- Left half of a toy microscope's hollow arm and drum; the right half closes it.
- Datum: light axis x = y = 0, table z = 0, seam x = 0; sizes in mm.
- Foot on the base at z = 28; base screws rise at x = −13.5, y = 72 and 89.
- Focus guide: 14.4 to this side, y 47 to 69, z 28 to 91; its screws at (y, z) = (64, 38) and (64, 81).
- Focus shaft Ø4 at (79, 71.5); its pinion, Ø10, ends 10.7 from the seam. Lamp wires pass behind it.
- Right half's screws cross the seam at (32.5, 138), (69, 106) and (83, 59). All screws are Ø2.3, thread-forming.
- Drum top at z = 156, axis leaning 17°. It holds a turning head (neck Ø48, flange Ø53) and a fixed disc Ø53.6 × 2, 41.4 down that axis.
- Lamp aimed at (0, 0, 72.5), 57° from upright.
- 50 N down on the stage at the light axis.
- 100,000 a year.

The half must hold a guide, a shaft, a disc and a turning head, all laid in from the seam. So I mould it in ABS, pulled sideways, with every rib, groove and boss along the pull.

Walls are 2 mm. Below z = 91 the guide takes the front wall's place, which leaves an open channel. The stage load, 83 mm from its centroid, gives 4.1 N·m over a section modulus of about 1,400 mm³ for both halves together, or 3 MPa.

Bosses of Ø5 with Ø1.8 pilots take the screws from guide and right half; two lugs in the foot take the base screws, in upright pilots that need a slide. No screw reaches the drum's front, so two Ø1.8 pegs align that seam for cementing.

A lip at the drum's top traps the head's flange, and two ledges at its foot form the disc's groove. The shaft runs in a Ø4.2 bore through a tube that ends 11 mm from the seam. A rib at y = 86 keeps the lamp wires off the pinion.

The model, in FreeCAD:

```python
"""Left arm."""

import FreeCAD as App
import Part
from FreeCAD import Vector
from math import radians, sin, tan

WALL, THIN = 2, 1.4  # shells and ribs
DRAFT, DISH = 0.6, 5  # least draft, and the cone of ring faces that part sideways
FIT = 0.2
PILOT_D = 1.8
BOSS_D = 5
LED_D, LED_FLANGE_D, LED_FLANGE_T = 5, 5.8, 1  # T-1 3/4 lamp
ARM_Z = 28
LUG_X = 13.5
LUG_YS = (72, 89)
LUG_TOP = 35.5
FENCE_Y, FENCE_ZS = 86, (65, 80)  # a rib keeps the lamp's wires off the pinion
ARM_INNER = [(58, 24), (57.7, 49), (57, 71), (54.5, 90), (50, 105), (42, 117.5), (29.5, 126), (11, 131)]
ARM_OUTER = [(97.5, 24), (97, 50), (95, 75), (90.5, 98), (81.5, 119), (66, 136), (45, 147.5), (18, 155.5)]
ARM_X, ARM_ROUND, ARM_BEVEL = 17.5, 4.5, (2.2, 4.5)
ARM_SCREWS, ARM_SCREW_X = [(32.5, 138), (69, 106), (83, 59)], -7  # the third, under the knob
DRUM_TOP_D, DRUM_FOOT_D, DRUM_L, DRUM_TILT = 61.5, 58, 43, 17
DRUM_PEGS = [(-34.5, 133), (-30.5, 147)]
LAMP_LEAN, HOOD_FACE = 57, 48
HOOD_D, HOOD_MOUTH, HOOD_L = 15.5, 10, 4.5
LAMP_LENS_D = 12.5
LAMP_LED = 59.3
GUIDE_X, GUIDE_FRONT = 14.4, 47
GUIDE_EAVES = 81
GUIDE_TOP = 91
GUIDE_HIP = 5
GUIDE_BACK, GUIDE_SCREWS, GUIDE_SEAT = 69, [(64, 38), (64, 81)], 9.6  # the screws clamp both halves of the guide to this arm
KNOB_Y = 79
KNOB_Z = 71.5
SHAFT_D = 4
BEARING_X = 11
BEARING_D = 6.6
STAGE_Z = 72.5
SUPPORT_D = 53.6
SUPPORT_Z = 1.6
LEDGE_R, KEY_D = 25.2, 2.8
LENS_RIM = 1.2
HEAD_Z = 156
DOME_D = 61
DOME_H = 20
NECK_R = 24
LIP_Z = -2.35
DOWEL_D = 2
DOWEL_L = 2.5
LAMP_AT = App.Placement(Vector(0, 0, STAGE_Z), App.Rotation(Vector(1, 0, 0), -LAMP_LEAN))
HEAD_AT = App.Placement(Vector(0, 0, HEAD_Z), App.Rotation())
DRUM_AT = (App.Placement(Vector(0, 0, HEAD_Z), App.Rotation(Vector(1, 0, 0), -DRUM_TILT))
           * App.Placement(Vector(0, 0, -DRUM_L), App.Rotation()))


def slope(length, angle=DRAFT):
    return abs(length) * tan(radians(angle))


def placed(shape, place):
    shape.Placement = place * shape.Placement
    return shape


def outline(corners, inset=0):
    """A closed wire through the corners, or so far inside them; a third number rounds its corner."""
    points = [Vector(corner[0], corner[1], 0) for corner in corners]
    stops = []
    for i, corner in enumerate(corners):
        point = points[i]
        back = (points[i - 1] - point).normalize()
        ahead = (points[(i + 1) % len(points)] - point).normalize()
        inward = (back + ahead).normalize()
        half = back.getAngle(ahead) / 2
        point = point + inward * (inset / sin(half))
        if len(corner) > 2:
            radius = corner[2] - inset
            reach = radius / tan(half)
            stops.append((point + back * reach,
                          point + inward * (radius / sin(half) - radius),
                          point + ahead * reach))
        else:
            stops.append((point,))
    edges = []
    for stop, following in zip(stops, stops[1:] + stops[:1]):
        if len(stop) > 1:
            edges.append(Part.Arc(*stop).toShape())
        edges.append(Part.LineSegment(stop[-1], following[0]).toShape())
    return Part.Wire(edges)


def turned(*corners):
    """Revolves corners (r, z) about Z."""
    # the profile stands at -X, so that the seam stays out of the right half
    upright = App.Placement(Vector(0, 0, 0), App.Rotation(Vector(0, 1, 1), 180))
    profile = placed(outline(corners), upright)
    return Part.Face(profile).revolve(Vector(0, 0, 0), Vector(0, 0, 1), 360)


def pin(d, start, end, draft=0):
    """A round along Z, d across at its start."""
    return turned((0, start), (d / 2, start), (d / 2 - slope(end - start, draft), end), (0, end))


def ledge(inner, outer, z0, z1):
    """A ring rib on the wall of a half shell, thinner toward its inner edge."""
    thinner, thicker = slope(outer - inner, DISH), slope(1.2, DISH)
    return turned((inner, z0 + thinner, 0.4), (outer + 1.2, z0 - thicker),
                  (outer + 1.2, z1 + thicker), (inner, z1 - thinner))


def sideways(y, z):
    """The place of a round that runs along X."""
    return App.Placement(Vector(0, y, z), App.Rotation(Vector(1, 1, 1), 120))


def pad(y0, y1, z0, z1, height):
    """A drafted block that stands on the side wall and points inward."""
    s = slope(height)
    block = Part.makeWedge(y0, 0, z0, z0 + s, y0 + s, y1, height, z1, z1 - s, y1 - s)
    return placed(block, App.Placement(Vector(ARM_X - WALL + 1, 0, 0), App.Rotation(Vector(0, 0, 1), 90)))


def right_half(part):
    """What lies right of the parting plane and above the arm's foot."""
    room = Part.makeBox(100, 400, 200, Vector(0, -200, ARM_Z))
    return part.common(room)


def stations(points):
    """Evenly spaced points on the curve through (y, z) points."""
    curve = Part.BSplineCurve()
    curve.interpolate([Vector(0, y, z) for y, z in points])
    return curve.discretize(Number=15)


def arm_body(inset):
    """The right half of arm and drum, so far under their skin."""
    lean = slope(ARM_X, 1)
    sections = []
    for start, end in zip(stations(ARM_INNER), stations(ARM_OUTER)):
        across = end - start
        section = outline([(-3, 0), (ARM_X - ARM_BEVEL[0], lean, 2.5), (ARM_X, ARM_BEVEL[1], ARM_ROUND),
                           (ARM_X, across.Length - lean, ARM_ROUND), (-3, across.Length)], inset)
        sections.append(placed(section, App.Placement(start, App.Rotation(Vector(0, 1, 0), across))))
    half_turn = App.Placement(Vector(0, 0, 0), App.Rotation(Vector(0, 0, 1), 180))
    rims = [
        placed(Part.Wire(Part.makeCircle(d / 2 - inset)), place * half_turn)
        for place, d in ((DRUM_AT, DRUM_FOOT_D), (HEAD_AT, DRUM_TOP_D))
    ]
    body = Part.makeLoft(sections, True, False, False, 8).fuse(Part.makeLoft(rims, True))
    return right_half(body)


def guide_body(inset):
    front, back, foot, top = GUIDE_FRONT + inset, GUIDE_BACK + abs(inset), ARM_Z + inset, GUIDE_TOP - inset
    side, rise = GUIDE_X - inset, GUIDE_TOP - GUIDE_EAVES
    roof = Part.Face(Part.makePolygon([
        Vector(side + GUIDE_HIP, 0, GUIDE_EAVES - rise),
        Vector(side + GUIDE_HIP, 0, GUIDE_EAVES + 2 * rise),
        Vector(side - 2 * GUIDE_HIP, 0, GUIDE_EAVES + 2 * rise),
        Vector(side + GUIDE_HIP, 0, GUIDE_EAVES - rise),
    ])).extrude(Vector(0, 100, 0))
    s = slope(side)
    block = Part.makeWedge(front + s, 0, foot + s, foot, front, back - s, side, top - s, top, back)
    block = placed(block, App.Placement(Vector(side, 0, 0), App.Rotation(Vector(0, 0, 1), 90)))
    return block.cut(roof)


def arm_half():
    """What both halves have, drawn for the right one."""
    inside, spigot, root = ARM_X - WALL, HOOD_FACE + 2 * LENS_RIM, LAMP_LED + 8
    cavity = arm_body(WALL)
    for y, z in DRUM_PEGS:
        cavity = cavity.cut(placed(pin(DOWEL_D + WALL, 0, DRUM_FOOT_D / 3, -1), sideways(y, z)))

    # for the upper lamp
    hood = placed(pin(HOOD_D, HOOD_FACE + HOOD_L, root), LAMP_AT)
    hood = hood.fuse(placed(pin(LAMP_LENS_D - FIT, spigot, LAMP_LED), LAMP_AT))
    arm = arm_body(0).fuse(hood).cut(cavity).cut(guide_body(-FIT))
    for bore in (
        pin(HOOD_MOUTH, spigot, LAMP_LED - LED_FLANGE_T - 1.1),
        pin(HOOD_D - 2 * WALL, spigot + 3.5, LAMP_LED - LED_FLANGE_T - 1.1),
        pin(LED_D + FIT, spigot, LAMP_LED),
        pin(LED_FLANGE_D + FIT, LAMP_LED - LED_FLANGE_T - FIT, LAMP_LED + FIT),
        pin(LED_D - 0.5, spigot, root),
        pin(HOOD_D - 2 * WALL, LAMP_LED + 1.1, root),
    ):
        arm = arm.cut(placed(bore, LAMP_AT))

    # lip over the dome's flange
    dome = turned((0, -slope(DOME_D / 2, DISH)), (DOME_D, slope(DOME_D / 2, DISH)), (0, DOME_H))
    arm = arm.fuse(placed(ledge(NECK_R + FIT, DRUM_TOP_D / 2 - 2.6, LIP_Z, 0), HEAD_AT))
    arm = arm.cut(placed(dome, HEAD_AT))

    # groove for the turret support, and the notch that keys it
    rim = DRUM_FOOT_D / 2 + 0.5
    arm = arm.fuse(placed(ledge(LEDGE_R, SUPPORT_D / 2, 0, SUPPORT_Z), DRUM_AT))
    arm = arm.fuse(placed(ledge(LEDGE_R, SUPPORT_D / 2, SUPPORT_Z + WALL + FIT / 2,
                                SUPPORT_Z + WALL + THIN + FIT / 2), DRUM_AT))
    arm = arm.cut(placed(turned((0, -1), (rim, -1), (rim, 0), (0, slope(rim, DISH))), DRUM_AT))
    key = pin(KEY_D + FIT, SUPPORT_Z + 1, SUPPORT_Z + 2 * WALL)
    arm = arm.cut(placed(key, DRUM_AT * App.Placement(Vector(LEDGE_R - FIT, 0, 0), App.Rotation())))

    for y in LUG_YS:
        arm = arm.fuse(pad(y - BOSS_D / 2, y + BOSS_D / 2, ARM_Z - 1, LUG_TOP, BOSS_D + 0.5))
        arm = arm.cut(placed(pin(PILOT_D, ARM_Z - 1, LUG_TOP),
                             App.Placement(Vector(LUG_X, y, 0), App.Rotation())))

    arm = right_half(arm)
    arm = arm.fuse(pad(FENCE_Y, FENCE_Y + THIN, *FENCE_ZS, inside + 1 - FIT))
    arm = arm.fuse(placed(pin(BEARING_D, BEARING_X, inside + 1, -DRAFT), sideways(KNOB_Y, KNOB_Z)))
    return arm.cut(placed(pin(SHAFT_D + FIT, ARM_X + 1, BEARING_X, -DRAFT), sideways(KNOB_Y, KNOB_Z)))


arm = arm_half()
r = (DOWEL_D - FIT) / 2
for y, z in DRUM_PEGS:
    arm = arm.fuse(placed(turned((0, 0), (r, 0), (r, -DOWEL_L, 0.4), (0, -DOWEL_L)), sideways(y, z)))
for screws, face in ((ARM_SCREWS, -ARM_SCREW_X), (GUIDE_SCREWS, GUIDE_SEAT)):
    for y, z in screws:
        arm = arm.fuse(placed(pin(BOSS_D, face, ARM_X - THIN, -1), sideways(y, z)))
        arm = arm.cut(placed(pin(PILOT_D, face, ARM_X - THIN, DRAFT), sideways(y, z)))

result = arm.removeSplitter().mirror(Vector(0, 0, 0), Vector(1, 0, 0))
Part.show(result)
```
